An indoor robot's chassis is a box of floor plate, deck and two cross walls. This is the rear wall; 100 a year, used dry. Sizes run from the floor (z), the centreline (x) and the axle (y, rearward).
- Floor plate: top at z 55, 4.9 mm holes at x ±110 and ±152, y 106.
- Deck: underside at z 374, M5 screws at x ±60 and ±180, y 141.
- A battery 178 mm wide, from z 65 to 310, slides through lengthwise.
- Two castor brackets bear on the rear face at y 125, with 4.9 mm holes at x ±111 and ±217, z 112 and 146. Each castor pushes up with 320 N, 113 mm behind that face.
- Wheel bridges bear on the front face, with M5 screws at x ±138 and ±160, z 314.
- Cover magnets, 20 mm across, need seats facing outward at x ±229, y 144, z 81 and 337.
- A cable grommet for a 24 mm hole sits at x 0, z 336.

The wall has to join two plates, hold two castors and still let a battery through its middle. One laser-cut and folded sheet does this: a foot folded forward onto the floor plate, a flange folded rearward under the deck, and four tabs folded rearward for the magnets.

The castors set the thickness. Each bends the wall with 320 N × 113 mm = 36 N m, of which about 28 N m runs up towards the deck. Over 131 mm of metal beside the opening, net of rivet holes, 4 mm gives 28,000 / (131 × 16 / 6) = 80 MPa. Aluminium 5052-H32 yields at about 190 MPa.

The opening is 182 mm wide and reaches z 311, which leaves the battery 2 mm a side and 1 mm above. It cuts the foot in two, so the band above it ties the halves together. The sheet widens to x ±232 at castor height, to put metal outside the outer rivets. Self-clinching nuts in the flange let the deck be screwed from above.

CAD program (build123d, mm):

```python
"""Rear bulkhead."""

from functools import cache
from build123d import *

SONAR_Z = 340
FLOOR_Z, FLOOR_T = 50, 5
FLOOR_TOP = FLOOR_Z + FLOOR_T
DECK_Z, DECK_T = 374, 6
DECK_TOP = DECK_Z + DECK_T
BULKHEAD_Y, BULKHEAD_T, BULKHEAD_HALF = 125, 4, 220
BULKHEAD_IN = BULKHEAD_Y - BULKHEAD_T
TAB_X, TAB_Z = 229, (81, 337)  # the tabs that carry the side covers' magnets
BAY_HALF = 90
BATTERY_SIZE = (178, 250, 245)
RUNNER_T = 10
BATTERY_Z = FLOOR_TOP + RUNNER_T
SWIVEL_X, SWIVEL_Y = 164, 208
UP = (0, 0, 1)
DOWN = (0, 0, -1)
LEFT = (1, 0, 0)
BACK = (0, 1, 0)
SIDES = (1, -1)
ON = (Align.CENTER, Align.CENTER, Align.MIN)
CUT = Mode.SUBTRACT
CLEAR = {3: 3.4, 4: 4.5, 5: 5.5, 6: 6.6, 8: 9}
CLINCH = {3: (4.2, 6.3, 1.5), 4: (5.4, 7.9, 2), 5: (6.4, 8.7, 2), 6: (8.7, 11, 4)}  # hole, body, height
RIVET_HOLE = {4: 4.1, 4.8: 4.9}


def spot(x, y, z, way=UP, along=None):
    """A place on a face: z stands out of it, x runs the way that 'along' gives, if any."""
    return Location(Plane((x, y, z), x_dir=along, z_dir=way))


def grid(way, xs, ys, zs, along=None):
    return [spot(x, y, z, way, along) for x in xs for y in ys for z in zs]


def both(size, about=0):
    return (about + size, about - size)


def within(frames, places):
    return [frame * place for frame in frames for place in places]


def sunk(places, depth):
    return [place * Pos(0, 0, -depth) for place in places]


def drill(places, d, depth=16, above=None):
    above = depth if above is None else above
    with Locations(*sunk(places, depth)):
        Cylinder(d / 2, depth + above, align=ON, mode=CUT)


def rounded_rectangle(w, h, r):
    with BuildSketch() as shape:
        RectangleRounded(w, h, r) if r else Rectangle(w, h)
    return shape.sketch


def prism(profile, axis, span, mode=Mode.ADD):
    """Extrudes a profile along an axis; it is drawn in (y, z), (x, z) or (x, y)."""
    plane, way = {"X": (Plane.YZ, LEFT), "Y": (Plane.XZ, BACK), "Z": (Plane.XY, UP)}[axis]
    extrude(Pos(Vector(way) * min(span)) * plane.location * profile, abs(span[1] - span[0]), dir=way, mode=mode)


def block(xs, ys, zs, r=0, axis="Z", mode=Mode.ADD):
    """A block between sizes, with its corners rounded about an axis."""
    us, vs, span = {"X": (ys, zs, xs), "Y": (xs, zs, ys), "Z": (xs, ys, zs)}[axis]
    prism(Pos(sum(us) / 2, sum(vs) / 2) * rounded_rectangle(abs(us[1] - us[0]), abs(vs[1] - vs[0]), r), axis, span, mode)


def polygon(points, r=0):
    with BuildSketch() as shape:
        with BuildLine():
            Polyline(*points, close=True)
        make_face()
        if r:
            fillet(shape.vertices(), r)
    return shape.sketch


def folded(points, t, radii):
    """The section of a bent sheet that lies to the left of the points."""
    line = [Vector(p) for p in points]
    ways = [(b - a).normalized() for a, b in zip(line, line[1:])]
    lefts = [Vector(-w.Y, w.X) for w in ways]
    mitres = [p + (m + n) * (t / (1 + m.dot(n))) for p, m, n in zip(line[1:], lefts, lefts[1:])]
    with BuildSketch() as section:
        add(polygon([*line, line[-1] + lefts[-1] * t, *mitres[::-1], line[0] + lefts[0] * t]))
        for p, q, u, w, r in zip(line[1:], mitres, ways, ways[1:], radii):
            inner, outer = (q, p) if u.cross(w).Z > 0 else (p, q)
            fillet(section.vertices().sort_by_distance(inner)[0], r)
            fillet(section.vertices().sort_by_distance(outer)[0], r + t)
    return section.sketch


def fold(axis, points, t, span, radii=None):
    prism(folded(points, t, radii or [t] * len(points)), axis, span)


TURNED = [Location(), Rot(0, 0, 180)]
CASTORS = [Pos(s * SWIVEL_X, e * SWIVEL_Y, 0) for e in (-1, 1) for s in SIDES]
FLOOR_RIVETS = grid(DOWN, (*both(110), *both(152)), both(106), [FLOOR_Z]) + grid(DOWN, both(45), (-106, -175), [FLOOR_Z])
BRIDGE_SCREWS = [spot(x, e * BULKHEAD_Y, 314, (0, e, 0)) for x in (138, 160) for e in SIDES]
FORK_RIVETS = {e: grid((0, -e, 0), both(53), [e * (BULKHEAD_IN - SWIVEL_Y)], (112, 146)) for e in (-1, 1)}  # front and rear
BRACKET_RIVETS = within(CASTORS[:2], FORK_RIVETS[-1]) + within(CASTORS[2:], FORK_RIVETS[1])
BULKHEAD_SCREWS = [spot(x, y, DECK_TOP) for y in (-141, 141) for x in (*both(60), *both(180))]
SONAR_WAY = [spot(0, BULKHEAD_Y, SONAR_Z - 4, BACK)]
WAY_D = {"laser": 18, "speaker": 12, "sonar": 24, "riser": 18, "lamp": 14}  # holes for cable grommets


def bulkhead(end):
    """What both bulkheads share: a foot toward the axle, a flange under the deck, and four tabs for magnets."""
    y, inner = end * BULKHEAD_Y, end * BULKHEAD_IN
    block(both(BULKHEAD_HALF), (y, inner), (FLOOR_TOP + 9, DECK_Z - 9))
    block(both(232), (y, inner), (101, 168), 5, "Y")  # seats of the castor brackets
    fold("X", [(end * 96, FLOOR_TOP), (y, FLOOR_TOP), (y, 80)][::end], BULKHEAD_T, both(168))
    fold("X", [(end * 153, DECK_Z), (inner, DECK_Z), (inner, 350)][::end], BULKHEAD_T, both(200))
    for side in SIDES:
        for z in TAB_Z:
            fold("Z", [(side * 210, inner), (side * TAB_X, inner), (side * TAB_X, end * 158)][:: end * side], BULKHEAD_T, both(15, z))
    drill(FLOOR_RIVETS + BRACKET_RIVETS, RIVET_HOLE[4.8], 10)
    drill(within(TURNED, BRIDGE_SCREWS), CLEAR[5], 10)
    drill(BULKHEAD_SCREWS, CLINCH[5][0], 12)


@cache
def make_rear_bulkhead():
    with BuildPart() as plate:
        bulkhead(1)
        block(both(BAY_HALF + 1), (90, 130), (0, BATTERY_Z + BATTERY_SIZE[2] + 1), 2, "Y", CUT)  # the battery's way
        drill(SONAR_WAY, WAY_D["sonar"], 6)
    return plate.part


result = make_rear_bulkhead()
```
